Design the left wall of a 2U rack unit; 300 are needed a year. Heights are from the case's underside and lengths from its rear face. The covers rest on the wall at heights 1.2 and 86.9 mm, with screws 14 mm inboard of its outer face at 30 and 290 mm. An equipment deck is screwed to it from below on the same line at 100, 315 and 510 mm. The rear panel meets it at 6.5 mm (heights 25.05 and 63.05), a cross wall at 345.5 mm (height 43) and M4 slide screws at 41 and 295 mm (height 15). The front panel's inner face is at 550 mm, with M3 fixings 9.5 mm outboard at heights 18.55, 54.9 and 69.55; rack posts start 14 mm outboard. A handle there pulls forward with 150 N. Ahead of the cross wall, the air of one fan with a 2,400 mm² annulus must get out, past no finger-sized hole.

Every neighbour wants a flat face to screw to, so one bent sheet does the job: 2 mm 5052 aluminium, punched, bent at 2 mm inside radius and conversion coated.

Flanges 22 mm wide turn inward at top and bottom to carry covers and deck. They take press-in nuts for the cover screws. The three deck screw holes are countersunk 0.2 mm deeper than flush, because the bottom cover lies over them.

At the front a 65 mm high ear turns outward by 13.5 mm, just inside the rack post. The handle's pull bends it to 150 x 10.5 / (65 x 2² / 6) = 36 MPa, which is low for this alloy.

The vents are 56 slots of 25.4 x 3.3 mm, about 4,560 mm² in all, nearly twice the fan's annulus. Four slots are left out of the first column, where the cross wall's screw needs solid metal.

CAD program (build123d, mm):

```python
"""Left side."""

from math import radians, tan
from build123d import *

UP = (0, 0, 1)
DOWN = (0, 0, -1)
FRONT = (0, 1, 0)
M3_CLEAR = 3.4
M3_CLINCH = 4.2
M4_CLINCH = 5.4
FLUSH_SEAT, FLUSH_HOLE, FLUSH_ANGLE = 5.6, 3.5, 100  # M3 flat heads for thin sheet
FLUSH_SLOPE = tan(radians(FLUSH_ANGLE / 2))
SUNK = 0.2
WIDTH, DEPTH, HEIGHT = 425, 550, 88.1
MID = HEIGHT / 2
COVER_T = 1.2
SIDE_T = 2
COVER_PLAY = 0.3
SIDE_X = WIDTH / 2 - COVER_T - COVER_PLAY
INNER_X = SIDE_X - SIDE_T
EAR_X, EAR_HEIGHT, EAR_NOTCH = 224.5, 65, 6  # within the 450 between an EIA-310 rack's posts
RAIL, RAIL_FROM, RAIL_X = 22, 15, 197  # the sides' inward flanges
COVER_SCREW_Y, DECK_SCREW_Y = (30, 290), (100, 315, 510)
VENT, VENT_PITCH, VENT_COUNT, VENT_Y = (25.4, 3.3), (32, 6.5), (6, 10), 345.5
BRACE_Z = 43
SLIDE_Y, SLIDE_Z = (41, 295), 15
CORNER_Y = 6.5
CORNER_Z = (MID - 19, MID + 19)
HANDLE_X = 220.5
HANDLE_BAR = 6.6
FINGER_R = 11.8
HANDLE_R = FINGER_R + HANDLE_BAR
HANDLE_WEB = 6
HANDLE_Z = (MID - 39.9, HEIGHT - HANDLE_R - FINGER_R - HANDLE_WEB / 2, MID + 39.9)
EAR_STUD_Z = (MID - 25.5, MID + 25.5)


def at(x, y, z, way=UP):
    return Plane((x, y, z), x_dir=(0, 1, 0) if way[0] else (1, 0, 0), z_dir=way).location


def block(x, y, z):
    """A box between the given limits."""
    return Solid.make_box(x[1] - x[0], y[1] - y[0], z[1] - z[0], Plane((x[0], y[0], z[0])))


def flange(corner, out, rise, width, leg, t):
    """A flange bent through 90 degrees; corner is the middle of its sharp outside edge."""
    with BuildPart() as bent:
        with BuildSketch(Plane(corner, x_dir=out, z_dir=Vector(out).cross(Vector(rise)))):
            with BuildLine():
                RadiusArc((-2 * t, 0), (0, 2 * t), -2 * t)
                Polyline((0, 2 * t), (0, leg), (-t, leg), (-t, 2 * t))
                RadiusArc((-t, 2 * t), (-2 * t, t), t)
                Line((-2 * t, t), (-2 * t, 0))
            make_face()
        extrude(amount=width / 2, both=True)
    return bent.part


def make_right_side():  # outer face on x = 0; the left side's mirror image
    t, low, high, rail_to = SIDE_T, COVER_T, HEIGHT - COVER_T, DEPTH - EAR_NOTCH
    rail_x, (columns, rows) = RAIL_X - SIDE_X, VENT_COUNT
    vents = [(VENT_Y + i * VENT_PITCH[0], MID + (j - (rows - 1) / 2) * VENT_PITCH[1])
             for i in range(columns) for j in range(rows) if i or not 3 <= j < rows - 3]
    with BuildPart() as side:
        add(block((-t, 0), (0, RAIL_FROM), (low + 2.5 * t, high - 2.5 * t)))
        add(block((-t, 0), (RAIL_FROM, rail_to), (low + 2 * t, high - 2 * t)))
        add(block((-t, 0), (rail_to, DEPTH - 2 * t), (MID - EAR_HEIGHT / 2, MID + EAR_HEIGHT / 2)))
        add(flange((-t, DEPTH, MID), FRONT, (1, 0, 0), EAR_HEIGHT, EAR_X - INNER_X, t))
        for z, out in ((low, DOWN), (high, UP)):
            add(flange((0, (RAIL_FROM + rail_to) / 2, z), out, (-1, 0, 0), rail_to - RAIL_FROM, RAIL, t))
            with Locations([at(rail_x, y, z, out) for y in COVER_SCREW_Y]):
                Hole(M3_CLINCH / 2, t)
        with BuildSketch(Plane.YZ):
            with Locations(vents):
                SlotOverall(*VENT)
            with Locations((VENT_Y, BRACE_Z), *[(CORNER_Y, z) for z in CORNER_Z]):
                Circle(M3_CLEAR / 2)
            with Locations([(y, SLIDE_Z) for y in SLIDE_Y]):
                Circle(M4_CLINCH / 2)
        extrude(amount=-t, mode=Mode.SUBTRACT)
        with Locations([at(HANDLE_X - SIDE_X, DEPTH, z, FRONT) for z in (*EAR_STUD_Z, HANDLE_Z[1])]):
            Hole(M3_CLEAR / 2, t)
        with Locations([at(rail_x, y, low, DOWN) for y in DECK_SCREW_Y]):
            CounterSinkHole(FLUSH_HOLE / 2, FLUSH_SEAT / 2 + SUNK * FLUSH_SLOPE, t, FLUSH_ANGLE)
    return side.part


result = mirror(make_right_side(), Plane.YZ)
```
